- The axle on which a limit switch's roller turns, fixed for good to the end of a lever.
- Roller: plastic, 18 mm across, bore 5.2, hub 7.4 long. It must spin freely, without grease, as dogs pass at up to 0.3 m/s.
- Lever: steel sheet, 1 mm thick, with a 3.2 mm hole. Both its faces are accessible.
- Load: a hand's 50 N sideways on the roller, 3.8 mm above the lever's face.
- Oil mist and coolant splash.
- 200,000 a year, joined to the lever by machine.

A stepped pin with a head, in this number, is a cold-headed part: the tail is extruded and the head upset from soft wire, with no chips. C10C is soft enough to be riveted afterwards, and nickel plating gives the roller a clean surface.

- The 5 mm body leaves 0.2 mm of play in the bore.
- The body is 7.6 mm long, 0.2 more than the roller's hub. Its shoulder stands on the lever, so riveting cannot pinch the roller.
- The head is 8 mm across and 1 mm high, and keeps the roller on.
- The tail starts at 3 mm, fills the 3.2 mm hole and is closed to a rivet head 4.2 mm across.

The weakest section is the tail at the lever's face. There 50 N x 3.8 mm = 190 N mm gives 32 x 190/(π x 3.2³) = 59 MPa, even without help from the shoulder.

CAD program (build123d, mm):

```python
"""Roller pin. Its shoulder stands on the lever at z = 0."""

from build123d import *

UP = (Align.CENTER, Align.CENTER, Align.MIN)
DOWN = (Align.CENTER, Align.CENTER, Align.MAX)
LEVER_T = 1
ROLLER_W = 6.2
ROLLER_LIFT = 0.6
PIN_HEAD_D, PIN_HEAD_H, RIVET_D, RIVET_H = 8, 1, 4.2, 1.9
PIN_D, PIN_L, TAIL_D, RIVET_HOLE = 5, ROLLER_W + 2 * ROLLER_LIFT + 0.2, 3, 3.2
riveted = True

with BuildPart() as pin:
    Cylinder(PIN_D / 2, PIN_L, align=UP)
    with Locations((0, 0, PIN_L)):
        Cylinder(PIN_HEAD_D / 2, PIN_HEAD_H, align=UP)
    fillet(pin.edges().group_by(Axis.Z)[-1], 0.3)
    if riveted:
        Cylinder(RIVET_HOLE / 2, LEVER_T, align=DOWN)
        with Locations((0, 0, -LEVER_T)):
            Cylinder(RIVET_D / 2, RIVET_H, align=DOWN)
    else:
        Cylinder(TAIL_D / 2, (LEVER_T * RIVET_HOLE ** 2 + RIVET_H * RIVET_D ** 2) / TAIL_D ** 2, align=DOWN)

result = pin.part
```
